A bench-mounted punch has a hollow steel column. This part is its front wall, and carries the block that holds punch and die. Datum: column centreline (x = 0), the wall's front face (y = 0), the bench surface (z = 0).

- Column sides stand with their inner faces at x ±30. A foot plate ends at z 10. All are welded together.
- The tool block's back covers z 196 to 341. It has M6 threads at x ±14, z 208 and 325, and an 8 mm dowel at x 0, z 290.
- At stall the block is pushed down with 6 kN, 40 mm in front of the wall.
- An air cylinder begins 25 mm behind the front face.
- The block must sit square to the column after welding. 60 a year.

Two loads come from the block: 6 kN straight down, and 6 kN × 40 mm = 240 N m that tries to tip it forward. The dowel can take the first alone. In an 8 mm plate its bearing pressure is 6,000 / (8 × 8) = 94 MPa, well within S235. In a 4 mm plate it would be 188 MPa, too near yield for a part that is struck at every hole.

The tipping moment pulls on the two upper screws with roughly 0.9 kN each, which 8 mm of plate between two welded sides bears easily.

The plate is laser-cut, 60 mm wide, and runs from the foot to the block's top edge, so it also ties the column sides together over that height. The four 6.6 mm screw holes and the dowel hole are finished after welding, when the column no longer moves. That places the block, but does not square it. Welding can pull the front face out of true, so the block's seat, z 196 to 341, must first be skimmed flat and square to both the column sides and the foot plate, or the block could still lean forward or back. A cut of up to 0.3 mm leaves 7.7 mm of plate, and 97 MPa at the dowel. The single dowel also lets the block turn: 0.3 mm of play round the lower screws, 83 mm from the dowel, allows 0.2°. The block must therefore be set with a square against the column sides before its screws are tightened.

CAD program (build123d, mm):

```python
"""Column face."""

from build123d import *

X, Y, Z = (1, 0, 0), (0, 1, 0), (0, 0, 1)
CUT = Mode.SUBTRACT
CLEAR = {3: 3.4, 4: 4.5, 5: 5.5, 6: 6.6, 8: 9, 12: 13.5}  # ISO 273 medium


def grid(us, vs):
    return [(u, v) for u in us for v in vs]


COLUMN_X = 30
PLATE_T = 8
FOOT_T = 10
BLOCK_Z = (196, 341)
BLOCK_SCREWS = grid((-14, 14), (208, 325))
BLOCK_DOWEL_Z = 290
DOWEL_D = 8


def rect(u0, u1, v0, v1, r=0):
    with BuildSketch() as s:
        with Locations(((u0 + u1) / 2, (v0 + v1) / 2)):
            RectangleRounded(abs(u1 - u0), abs(v1 - v0), r) if r else Rectangle(abs(u1 - u0), abs(v1 - v0))
    return s.sketch


def discs(d, points=((0, 0),)):
    with BuildSketch() as s:
        with Locations(*points):
            Circle(d / 2)
    return s.sketch


def slab(axis, a, b, sketch, mode=Mode.ADD):
    """Extrudes a sketch from a to b along X (drawn in y, z), Y (in x, z) or Z (in x, y)."""
    plane = {X: Plane.YZ.offset(a), Y: Plane.XZ.offset(-a), Z: Plane.XY.offset(a)}[axis]
    extrude(plane * sketch, abs(b - a), dir=Vector(axis) * (1 if b > a else -1), mode=mode)


def holes(axis, a, b, d, points=((0, 0),)):
    slab(axis, a, b, discs(d, points), CUT)


with BuildPart() as p:
    slab(Y, 0, PLATE_T, rect(-COLUMN_X, COLUMN_X, FOOT_T, BLOCK_Z[1]))
    holes(Y, 0, PLATE_T, CLEAR[6], BLOCK_SCREWS)
    holes(Y, 0, PLATE_T, DOWEL_D, [(0, BLOCK_DOWEL_Z)])

result = p.part
```
